The electrical box of a workshop cart hangs behind the frame on two equal supports. Heights are from the floor.

1. Each support is welded to the upright rear face of a frame tube that spans 400 to 580, with corner radii of 20 mm. The deck closes off the space above 580.
2. The box's flat back rests against it, from 65 to 395. Two M8 screws per support come from inside the box, one above the other at 150 and 340.
3. Box and contents weigh 75 kg, with their centre 90 mm behind the back; both supports share this equally. Allow three times the weight for bumps.
4. Screws must go in without anyone reaching behind the support.
5. Painted, indoors; 80 a year.

A flat strip does the job: it laps the tube above and the box below, and nothing has to be folded. I use S235, 80 wide, 10 thick and 420 long, from height 120 to 540. That gives 120 mm on the tube's flat face for side welds, and 40 mm below the deck to weld across the top.

The box bends the strip most at the upper screw. Each support takes 368 N at 95 mm from its middle, or 35 N m. Beside the 8 mm hole 72 x 10 mm are left, which gives 29 MPa, and about 88 at three times the weight.

The 10 mm thickness also holds an M8 thread directly, so no nuts are needed behind. Both supports are drilled and tapped from one template after welding, which keeps the four threads in line with the box.

The part in CadQuery (millimetres):

```python
"""Box hanger, drawn lying flat: Y is the height from the floor, and Z runs through the thickness."""

import cadquery as cq

HANGER_W = 80
HANGER_T = 10
HANGER_LOW = 120
HANGER_HIGH = 540
HANGER_SCREW_Z = (150, 340)


result = (
    cq.Workplane("XY")
    .center(0, (HANGER_LOW + HANGER_HIGH) / 2)
    .rect(HANGER_W, HANGER_HIGH - HANGER_LOW)
    .extrude(HANGER_T / 2, both=True)
    .faces(">Z")
    .workplane(origin=(0, 0, 0))
    .pushPoints([(0, y) for y in HANGER_SCREW_Z])
    .hole(8)
)
```
